- Backbone of a film carriage that rides up and down a mast.
- Datum: the slide's rear face, this part's middle line, and the top of the foot plate. Positive sideways is toward the load.
- Slide: four M8 screws, 19 mm either side of the middle line, 82 and 300 mm up. Two thin cables pass through it 17 mm to the load's side, 270 mm up.
- Foot plate at 0 and roof plate at 574 mm, both welded to this part.
- Photocell: 32 mm deep, 50 mm wide, 38 mm high, centred 452 mm up, with two M4 screws 36 mm apart. It looks toward the load and should be shielded.
- Film and rollers stay at least 60 mm behind the slide.
- Load on the foot plate: a 20 kg reel 270 mm behind the slide, and 10 kg of plates and rollers 150 mm behind.
- 300 a year, used indoors.

Reel and plates hang behind the slide and bend this part by 196 × 0.27 + 98 × 0.15 = 68 N m. A flat strip 80 mm wide and 4 mm thick would see about 320 MPa and yield. Folded to a channel, the same sheet is stiff enough: 80 mm wide, 47 mm deep, with its legs to the rear. At the weakest place, a pair of 6.6 mm holes in the legs near the foot, the stress is about 20 MPa.

It is laser-cut from 4 mm S235 and folded twice. The web takes the slide's screws in 9 mm holes and the cables in a 20 mm hole.

The photocell fits between the legs, which are 72 mm apart, and the legs stand past it as a guard. It looks out through an 18 × 36 mm window in the leg on the load's side. The other leg has a like window lower down. Near the top both legs are 11 mm shallower.

The model, in CadQuery:

```python
"""Carriage upright: x runs to the rear, y toward the load, z up; the brief's datum lies at x = 289, y = -45, z = 68."""

import cadquery as cq

SIDES = (-1, 1)  # left, right
CLEAR = {3: 3.4, 4: 4.5, 5: 5.5, 6: 6.6, 8: 9, 10: 11}  # ISO 273
SLIDE_X = 289
CARRIAGE_BOLTS, CARRIAGE_PORT, CARRIAGE_PORT_D = [(y, z) for y in (-64, -26) for z in (150, 368)], (-28, 338), 20
CARRIAGE_T, FOOT_Z, ROOF_Z = 4, 68, 642
UPRIGHT_Y, UPRIGHT_REAR, UPRIGHT_NOTCH, UPRIGHT_HOLES = (-85, -5), 336, (325, 552), [(324, 493), (324, 124)]
UPRIGHT_NICKS_Z, UPRIGHT_WINDOW_Z = (569, 606, 624), 291
PHOTOCELL_Z = 520
PHOTOCELL_WINDOW = (18, 36)
PHOTOCELL_SCREWS = [(sum(UPRIGHT_Y) / 2 + side * 18, PHOTOCELL_Z) for side in SIDES]


def bent_block(inset, radius):
    """A full-height block, inset from the web and both legs, with its two bends rounded."""
    return (
        cq.Workplane("XY", origin=(SLIDE_X + inset, UPRIGHT_Y[0] + inset, FOOT_Z))
        .box(
            UPRIGHT_REAR - SLIDE_X - inset,
            UPRIGHT_Y[1] - UPRIGHT_Y[0] - 2 * inset,
            ROOF_Z - FOOT_Z,
            centered=False,
        )
        .edges("|Z and <X")
        .fillet(radius)
    )


near, far = UPRIGHT_Y[0] + CARRIAGE_T / 2, UPRIGHT_Y[1] - CARRIAGE_T / 2
notch_x, notch_z = UPRIGHT_NOTCH

# The inner radius of the folded sheet is its thickness
upright = bent_block(0, 2 * CARRIAGE_T).cut(bent_block(CARRIAGE_T, CARRIAGE_T))

# Holes in the web
web_plane = cq.Workplane("YZ", origin=(SLIDE_X, 0, 0))
for points, diameter in (
    (CARRIAGE_BOLTS, CLEAR[8]),
    ([CARRIAGE_PORT], CARRIAGE_PORT_D),
    (PHOTOCELL_SCREWS, 4),
):
    upright = upright.cut(web_plane.pushPoints(points).circle(diameter / 2).extrude(CARRIAGE_T))

# Notch, holes and nicks through both legs
upright = upright.cut(
    cq.Workplane("XZ")
    .polyline([(UPRIGHT_REAR, notch_z - 8), (UPRIGHT_REAR, ROOF_Z), (notch_x, ROOF_Z), (notch_x, notch_z)])
    .close()
    .extrude(-UPRIGHT_Y[0])
)
upright = upright.cut(
    cq.Workplane("XZ")
    .pushPoints(UPRIGHT_HOLES + [(notch_x, z) for z in UPRIGHT_NICKS_Z])
    .circle(CLEAR[6] / 2)
    .extrude(-UPRIGHT_Y[0])
)

# One window in each leg
window = (
    cq.Workplane("XY")
    .box(PHOTOCELL_WINDOW[0], 2 * CARRIAGE_T, PHOTOCELL_WINDOW[1])
    .edges("|Y")
    .fillet(2)
)
for leg, z in ((near, UPRIGHT_WINDOW_Z), (far, PHOTOCELL_Z)):
    upright = upright.cut(window.translate((SLIDE_X + 27, leg, z)))

result = upright
```
